- A grinder's spindle moves up and down through the roof of a wet chamber. This part closes the gap round it and wipes off slurry as the spindle rises.
- Datum: the spindle's axis and the roof's top face.
- Spindle body: turned cylinder, 199.85 mm in diameter, not turning. It slides 135 mm along its axis, at 5 mm/s at most, and never leaves the roof's opening.
- Roof: flat sheet with an opening of 208 mm and four M4 threads on a 232 mm circle, at 45° to the front.
- A flat clamping ring, 250 mm outside and 212 mm inside, lies on top.
- An exhaust keeps the chamber slightly below room pressure.
- Deionised water, silicon dust, room temperature.
- One per machine, 40 machines a year.

The gap is 4 mm wide all round, the spindle moves slowly, and the exhaust draws air inward. A flat rubber ring is enough here; a moulded lip seal of this size would need a mould for 40 pieces a year.

I cut it by laser from 1 mm EPDM sheet, which stands water and slurry. The bore is 198 mm, which gives the edge 0.9 mm of overlap all round and presses it on the body. With a bore of 199.85 mm, the same as the body, nothing would press it: if the chamber sat 0.5 mm off the spindle's axis, a gap of about 0.5 mm would open on one side, and slurry would ride up through it. With the smaller bore, 0.4 mm of overlap is left on that side.

About 5 mm of rubber stands free beyond the roof's edge and 7 mm beyond the clamping ring's. In 3 mm sheet so short a lip would jam on the body. In 1 mm sheet it bends with a twenty-seventh of the force, so it turns aside and adds little drag to a feed that moves in microns.

The outside is 250 mm, level with the clamping ring. Four 4.5 mm holes on the 232 mm circle let the M4 screws through.

CAD program (CadQuery, mm):

```python
"""Wiper."""

import math
import cadquery as cq


def polar(r, angle):
    return r * math.cos(math.radians(angle)), r * math.sin(math.radians(angle))


def circle(d, n, start=0):
    return [polar(d / 2, start + 360 * k / n) for k in range(n)]


WIPER_D, WIPER_T, WIPER_SCREWS = 250, 1, circle(232, 4, 45)
BODY_D = 200
BODY_PLAY = 0.15
WIPER_GRIP = 1.85  # the bore is this much smaller than the body, so that the lip presses on it
M4_CLEARANCE = 4.5

bore = BODY_D - BODY_PLAY - WIPER_GRIP

result = (
    cq.Workplane("XY")
    .circle(WIPER_D / 2)
    .circle(bore / 2)
    .extrude(WIPER_T)
    .cut(cq.Workplane("XY").pushPoints(WIPER_SCREWS).circle(M4_CLEARANCE / 2).extrude(WIPER_T))
)
```
